The robot's tools are swapped by hand, and four drive spindles must each find their tool drum again without play and in one position only. This is the piece that does it. It slides in a 3 mm bore, 2.9 mm off the spindle's axis. Measure from the spindle's end face: the drum's face stands 0.4 mm beyond, with a slot 2.5 mm wide and 1.6 mm deep. A 1.5 mm cross pin passes through the bore 5.6 mm down, its centre 1.8 mm from the bore's axis, and must keep the piece in. A spring of about 1 N presses from below; its top end sits 7.2 mm down. A tool may be laid on with the slot anywhere, so the piece has to give way by up to 1.7 mm. Peak torque is 0.48 N m. Fifty-six a year, in a room where tools come back damp.

Play is what a plain pin would leave, so the nose is a cone of 12° a side. It is 2.5 mm thick exactly at the drum's face, where it seats on both edges of the slot, and goes 1.2 mm deep, short of the floor.

Behind the cone, body and foot are 2.995 mm and slide in the bore, ground to match: 0.005 mm under their own bore. A looser fit, with 0.03 mm, would miss the need for no play. The piece would shift by its 0.03 mm and tilt as well, since the cone seats 1.2 mm beyond the 6.4 mm that the bore guides: 0.03 × (1 + 2 × 1.2 / 6.4) = 0.04 mm at the slot. That would let the drum turn by 0.04 / 2.9, or 0.8°, whenever the torque reverses. The ground fit leaves a sixth of it, about 0.13°: little, but not none, and a piece that slides needs some. Whether that will do is for the lead engineer to say. A drilled bore isn't true enough for this fit, so I ask the spindle's designer to have it reamed and lapped to 3 mm, round and straight within 0.002 mm; each piece then stays with its spindle. So close a fit may stick once damp has dried in it, and the spring has only 1 N to lift the piece; I want that tested too. A 2 mm waist, 3.4 mm long, passes the cross pin: long enough for the 1.7 mm of travel, while the full foot below it can't get past. The whole piece is 8.8 mm long.

At peak torque the slot pushes sideways with 0.48 / 0.0029 = 165 N, or 34 MPa of shear. The cone turns part of that into a push back down. The spring is far too weak to resist it; friction on cone and bore together must exceed tan 12° = 0.21, and I want that tested, oiled as well as dry.

It is turned from 420 stainless, hardened against the slot's edges, and ground to slide.

CAD program (CadQuery, mm):

```python
"""Plunger. A tool that is laid on pushes it back; when its spindle turns, it drops into the drum's slot, and its taper seats on both edges without play.
z points to the drum: the spindle's end face lies at z = -16.2, the drum's at z = -15.8. The piece is drawn about its own axis; PLUNGER_AT and the first number of CATCH_AT are measured from the spindle's."""

import math
import cadquery as cq

ADAPTER_TOP = -16
PLUNGER_D, PLUNGER_AT, PLUNGER_TAPER, PLUNGER_STROKE, PLUNGER_WAIST, PLUNGER_FOOT = 3, 2.9, 12, 1.7, 2, -23.4
KEY_W, KEY_DEPTH, KEY_GAP = 2.5, 1.2, 0.2  # the slot in a tool drum, how far its plunger enters, and how far drum and spindle each stand back from ADAPTER_TOP, the plane on which the tool rests
CATCH_AT = (1.1, -21.8)  # the pin that keeps a plunger in
SPRING_PIN_D = 1.5


def turn(profile):
    """Revolves (diameter, z) corners about z."""
    return cq.Workplane("XZ").polyline([(d / 2, z) for d, z in profile]).close().revolve(360, (0, 0), (0, 1))


d, face, slope = PLUNGER_D - 0.005, ADAPTER_TOP + KEY_GAP, 2 * math.tan(math.radians(PLUNGER_TAPER))  # body and foot are ground to 0.005 under their own bore
reach = math.sqrt((SPRING_PIN_D / 2) ** 2 - (PLUNGER_AT - CATCH_AT[0] - d / 2) ** 2)
low, high = CATCH_AT[1] - reach - 0.3, CATCH_AT[1] + reach + PLUNGER_STROKE
plunger = turn([
    (0, PLUNGER_FOOT),
    (d, PLUNGER_FOOT),
    (d, low),
    (PLUNGER_WAIST, low),
    (PLUNGER_WAIST, high),
    (d, high),
    (d, face - (d - KEY_W) / slope),
    (KEY_W - slope * KEY_DEPTH, face + KEY_DEPTH),
    (0, face + KEY_DEPTH),
])

result = plunger
```
